The positive end of a six-cell AA battery has to reach a circuit board behind the box floor without a wire, at up to 5 A. Measured from the cell's axis and the end wall's plane, the cell's nub ends 1.6 mm off the wall; the floor lies from 6.6 to 9.6 mm below the axis and has a slit 13.3 × 1.05 mm along the wall, opened to 7.1 mm from the wall over its middle 7 mm, through which the part is pushed in from the board's side. Posts standing 1.05 mm off the wall begin 4.3 mm to either side of the axis, and the board, from 9.6 to 11.2 mm below it, has a plated slot of 4.2 × 1.0 mm for soldering, centred on the axis and reaching from 0.04 mm behind the wall's plane to 0.96 mm in front of it. The part must not fall back out before the board is on. We need 5,000 a year.

The slit decides the shape: whatever passes through it must be flat, except in its wide middle. I stamp the contact from 0.4 mm steel DC01 and nickel plate it so that it solders and does not rust.

The plate is 13 mm wide and runs behind both posts. A pad embossed by 1.2 mm brings its face out to the cell's nub. Its foot is 7 mm across and still lies in the long, narrow part of the slit. Beyond 1.05 mm from the wall the pad is at most 5.7 mm across, so with the plate against the wall it passes through the wide middle with 0.65 mm to spare on either side, and it runs clear between the posts. Below the plate a 3.2 mm tab runs on to 13.2 mm under the axis, which is 2 mm past the board: enough for a solder joint. Its end is rounded to find the slot, and it joins the plate with 1 mm radii.

Two lanced barbs, raised by 21 degrees, point back toward the floor and grip behind the posts, so the contact waits in place until it is soldered. The die's 1.5 mm pilot hole sits in the tab.

The part in build123d (millimetres):

```python
"""Plus contact."""

from build123d import *

LOW = (Align.CENTER, Align.CENTER, Align.MIN)
SIDES = (-1, 1)
CELL_PITCH = 15
CRADLE_Z = 2.5
CONTACT_T = 0.4
CONTACT_R = 6.5
CONTACT_FOOT = 6.4
PAD_D, PAD_H, PAD_HOLE, COLLAR_H, CONTACT_SLIT_W = 4.6, 1.2, 1.2, 0.8, 1.5
BARB_X, BARB_Y, BARB_W, BARB_L, BARB_RISE = 5.1, -4, 1.2, 2.2, 21
PILOT_D, PILOT_Y = 1.5, 2.5  # a hole for the die's pilot pin
SOLDER_TAB_W, SOLDER_TAB_END = 3.2, -13.2
SPRING_D = 6
SPRING_WIRE = 0.7


def contact_outline(double):
    """Corners of the blank as (x, y, radius)."""
    if double:
        x, slit = CELL_PITCH / 2 + CONTACT_R, CONTACT_SLIT_W / 2
        return [(-x, -CONTACT_FOOT, 0.4), (-slit, -CONTACT_FOOT, 0.4), (-slit, -CRADLE_Z - 0.4, 0.3), (slit, -CRADLE_Z - 0.4, 0.3), (slit, -CONTACT_FOOT, 0.4),
                (x, -CONTACT_FOOT, 0.4), (x, CONTACT_R, CONTACT_R), (-x, CONTACT_R, CONTACT_R)]
    x, tab = CONTACT_R, SOLDER_TAB_W / 2
    return [(-x, -CONTACT_FOOT, 0.4), (-tab, -CONTACT_FOOT, 1), (-tab, SOLDER_TAB_END, tab - 0.1), (tab, SOLDER_TAB_END, tab - 0.1), (tab, -CONTACT_FOOT, 1),
            (x, -CONTACT_FOOT, 0.4), (x, CONTACT_R, CONTACT_R - 0.1), (-x, CONTACT_R, CONTACT_R - 0.1)]


pad_x = 0
collar_x = None

double = None not in (pad_x, collar_x)
corners = contact_outline(double)
barb_x, way = BARB_X + double * CELL_PITCH / 2, 1 if double else -1
with BuildPart() as plate:
    with BuildSketch() as blank:
        Polygon(*[c[:2] for c in corners], align=None)
        for x, y, r in corners:
            fillet(blank.vertices().sort_by_distance((x, y, 0))[0], r)
        with Locations((0, PILOT_Y if double else SOLDER_TAB_END + SOLDER_TAB_W / 2)):
            Circle(PILOT_D / 2, mode=Mode.SUBTRACT)
        with Locations([(s * barb_x, BARB_Y) for s in SIDES]):
            Rectangle(BARB_W, BARB_L, mode=Mode.SUBTRACT)
    extrude(amount=CONTACT_T)
    with Locations([Location((s * barb_x, BARB_Y - way * BARB_L / 2, CONTACT_T / 2), (way * BARB_RISE, 0, 0)) for s in SIDES]):
        with Locations((0, way * (BARB_L - 0.1) / 2, 0)):
            Box(BARB_W, BARB_L + 0.1, CONTACT_T)
    if pad_x is not None:
        with Locations((pad_x, 0, CONTACT_T)):
            Cone(PAD_D / 2 + PAD_H, PAD_D / 2, PAD_H, align=LOW)
        with Locations((pad_x, 0, 0)):
            Cone(PAD_D / 2 + PAD_H, PAD_D / 2, PAD_H, align=LOW, mode=Mode.SUBTRACT)
            Hole(PAD_HOLE / 2, 3)
    if collar_x is not None:
        with Locations((collar_x, 0, 0)):
            Cylinder(SPRING_D / 2 - SPRING_WIRE, CONTACT_T + COLLAR_H, align=LOW)
            Hole(SPRING_D / 2 - SPRING_WIRE - CONTACT_T / 2, 3)

result = plate.part
```
